All supplies enter the robot's base through one removable plate. Please design it; 60 a year.

Take the middle of the opening behind it as zero. The frame there has an opening of 170 x 72 mm and four M6 threads at 196 x 56 mm. Ribs limit the width to 226 mm, and the floor flange lies 47 mm below zero.

The plate carries a power socket and a signal socket, each with a 40 mm body reaching 25 mm back, a 54 mm square flange and four M4 screws on a 42 mm square. It also takes an air fitting with an M20 x 1.5 thread. A floor anchor stands on the centreline, 80 mm in front of the frame, so the two plugs must pass either side of it; the air hose may bend away above. Fitters pull the plugs by hand in a dusty hall.

The anchor in front decides the layout. I put the sockets 55 mm to each side, so their flanges start 28 mm from the centreline and the plugs pass the anchor. Their bodies end at 75 mm, inside the opening's 85. The air fitting sits between them, 12 mm above the middle, where the hose can clear the anchor.

The plate is 216 x 85 mm. It covers the opening by 23 mm at each end and 6.5 mm above and below, and still fits between the ribs and above the floor flange.

It is laser-cut from 6 mm S235. That thickness gives the M4 screws one and a half diameters of thread, so no nuts are needed behind the sockets, and it doesn't flex when a plug is pulled. The socket holes are 42 mm for the 40 mm bodies, and the four fixing holes are plain 6.6 mm clearance.

The model, in OpenSCAD:

```openscad
// Socket plate, drawn lying flat: y points up once it is mounted, and z = 0 is the face that lies on the frame.

$fn = 96;

CLEAR_M6 = 6.6;
// shared with a plain hatch on the base, which is this plate without the holes for sockets and air
PANEL_W = 216;
PANEL_H = 85;
PANEL_T = 6;
PANEL_R = 6;
PANEL_FIXING = [196, 56];
PANEL_SOCKETS = [[55, 0], [-55, 0]];  // the plugs pass either side of an anchor
PANEL_INLET = [0, 12];
SOCKET_HOLE = 42;
SOCKET_SCREWS = 42;
PANEL_SCREWS = [for (p = PANEL_SOCKETS, i = [-1, 1], j = [-1, 1]) p + [i, j] * SOCKET_SCREWS / 2];
SMALL_GLAND_THREAD = 20;

function corners(long, wide) = [for (i = [-1, 1], j = [-1, 1]) [i * long / 2, j * wide / 2]];

PANEL_FIXINGS = corners(PANEL_FIXING[0], PANEL_FIXING[1]);

module holes(d, places) {
    for (p = places)
        translate(p)
            circle(d = d);
}

module base_hatch() {
    difference() {
        offset(r = PANEL_R)
            square([PANEL_W - 2 * PANEL_R, PANEL_H - 2 * PANEL_R], center = true);
        holes(CLEAR_M6, PANEL_FIXINGS);
    }
}

module plate() {
    linear_extrude(height = PANEL_T)
        difference() {
            base_hatch();
            holes(SOCKET_HOLE, PANEL_SOCKETS);
            holes(4, PANEL_SCREWS);
            holes(SMALL_GLAND_THREAD, [PANEL_INLET]);
        }
}

plate();
```
